This is the base of a 0.62 kg racing quadcopter, and everything else is built on it. Origin at the craft's centre, x to the left, y to the tail, in mm.

- Four arms lie on top, at 41.5 degrees to the x axis. M3 screws pass up into them at (±7.5, ±6.6) and (±15.25, ±15.25).
- M3 screws hold pillars at (±12, -72.5), (±12, -27.5), (±12.6, 24) and (±10, 65.7).
- A video transmitter uses M2 screws at (±10, 34.5) and (±10, 54.5).
- Two upright camera plates, 1.5 thick, stand at x = ±11.75. Their tabs are 6.1 long and 1.9 deep, centred at y = -35 and -66, and must be located without lengthwise play.
- Each arm carries 10.5 N of lift, 109 from the centre.
- It must be light and must not splinter when broken.
- 2,000 a year.

The plate must be stiff and light, and may bend but not splinter. That points to 7075-T6 rather than carbon laminate. At 2 mm thick it hides the 1.9 mm tabs with 0.1 mm to spare.

All features go straight through, so one flat milling set-up makes the part. The window corners have a 1 mm radius to suit a small cutter.

Four lobes reach 32 mm out along the arms. They support each arm well beyond its outer screw, which sits 21.5 mm out. Toward nose and tail the plate narrows to the width that the pillars need, and windows take out metal between the fixings.

The tab slots are 7 x 1.7 mm with round ends. At the tab's faces, 0.75 mm off the slot's axis, the slot is just 6.1 mm long. The tab's corners therefore centre it, while its faces keep 0.1 mm of play. Screw holes are 3.2 mm for M3 and 2.2 mm for M2.

The part in CadQuery (millimetres):

```python
"""Lower plate."""

import math
import cadquery as cq

M2_HOLE, M3_HOLE = 2.2, 3.2
ARM_ANGLE = 41.5  # from the cross axis
PLATE_T = 2
SIDE_T = 1.5
STANDOFFS = [(side * x, y) for x, y in ((12, -72.5), (12, -27.5), (12.6, 24), (10, 65.7)) for side in (-1, 1)]
STACK = 30.5  # the standard board pattern, M3
STACK_HOLES = [(sx * STACK / 2, sy * STACK / 2) for sx in (-1, 1) for sy in (-1, 1)]
ROOT_SCREW_R = 10
WINDOW_R = 1  # corners of all windows
LOWER_OUTLINE = [(0, -85.5, 4.5), (8, -76, 7), (15.3, -76, 3.3), (15.3, -32.5, 20), (26, -19, 3), (14.5, 0, 18), (26, 19, 3),
                 (14.5, 32, 14), (13.3, 69, 3.2), (7.5, 69, 3), (4, 64.5, 4)]
LOWER_WINDOWS = [[(0, -76), (6.8, -70), (0, -60.5)],
                 [(0, -32), (6, -26.5), (0, -21)], [(0, 11), (7, 18), (0, 29)], [(0, 31), (7, 38), (7, 51), (0, 58)]]
LOWER_WINDOW_PAIRS = [[(2, -51), (9.4, -61), (9.4, -41)]]
CAMERA_W = 22  # the standard mini camera bay
SIDE_X = (CAMERA_W + SIDE_T) / 2
TABS = (35, 66)
SLOT_L, SLOT_W = 7, 1.7  # the slots' round ends centre the tabs by their corners
ROTORS = [("rear right", -1, 1, -1, -30, 27), ("front right", -1, -1, 1, 46, 5), ("rear left", 1, 1, 1, -10, 8), ("front left", 1, -1, -1, 2, 0)]
VTX_PATTERN = 20
VTX_Y = 44.5
VTX_HOLES = [(sx * VTX_PATTERN / 2, VTX_Y + sy * VTX_PATTERN / 2) for sx in (-1, 1) for sy in (-1, 1)]


def polar(r, angle):
    return r * math.cos(math.radians(angle)), r * math.sin(math.radians(angle))


def both_halves(half):
    """A closed outline from its half at +x."""
    return half + [(-x, *rest) for x, *rest in reversed(half) if x]


def rounded(corners, radius=WINDOW_R):
    """A closed outline through the corners (x, y) or (x, y, radius)."""
    outline = cq.Workplane("XY")
    for i, (x, y, *own) in enumerate(corners):
        r = own[0] if own else radius
        corner = cq.Vector(x, y)
        back = (cq.Vector(*corners[i - 1][:2]) - corner).normalized()
        ahead = (cq.Vector(*corners[(i + 1) % len(corners)][:2]) - corner).normalized()
        half_angle = back.getAngle(ahead) / 2
        setback = r / math.tan(half_angle)
        start = corner + back * setback
        middle = corner + (back + ahead).normalized() * (r / math.sin(half_angle) - r)
        end = corner + ahead * setback
        outline = outline.lineTo(start.x, start.y) if i else outline.moveTo(start.x, start.y)
        outline = outline.threePointArc((middle.x, middle.y), (end.x, end.y))
    return outline.close()


def windows(single, pairs):
    return [rounded(both_halves(w)) for w in single] + [rounded([(side * x, y) for x, y in w]) for w in pairs for side in (-1, 1)]


ROOT_SCREWS = [(sx * x, sy * y) for x, y in [polar(ROOT_SCREW_R, ARM_ANGLE)] for _, sx, sy, *_ in ROTORS]
ARM_SCREWS = ROOT_SCREWS + STACK_HOLES
TAB_SLOTS = [(side * SIDE_X, -along) for side in (-1, 1) for along in TABS]

plate = rounded(both_halves(LOWER_OUTLINE)).extrude(PLATE_T)
for window in windows(LOWER_WINDOWS, LOWER_WINDOW_PAIRS):
    plate = plate.cut(window.extrude(PLATE_T))

plate = (
    plate.faces(">Z").workplane(origin=(0, 0, 0))
    .pushPoints(TAB_SLOTS).slot2D(SLOT_L, SLOT_W, 90).cutThruAll()
    .pushPoints(STANDOFFS + ARM_SCREWS).hole(M3_HOLE)
    .pushPoints(VTX_HOLES).hole(M2_HOLE)
)

result = plate
```
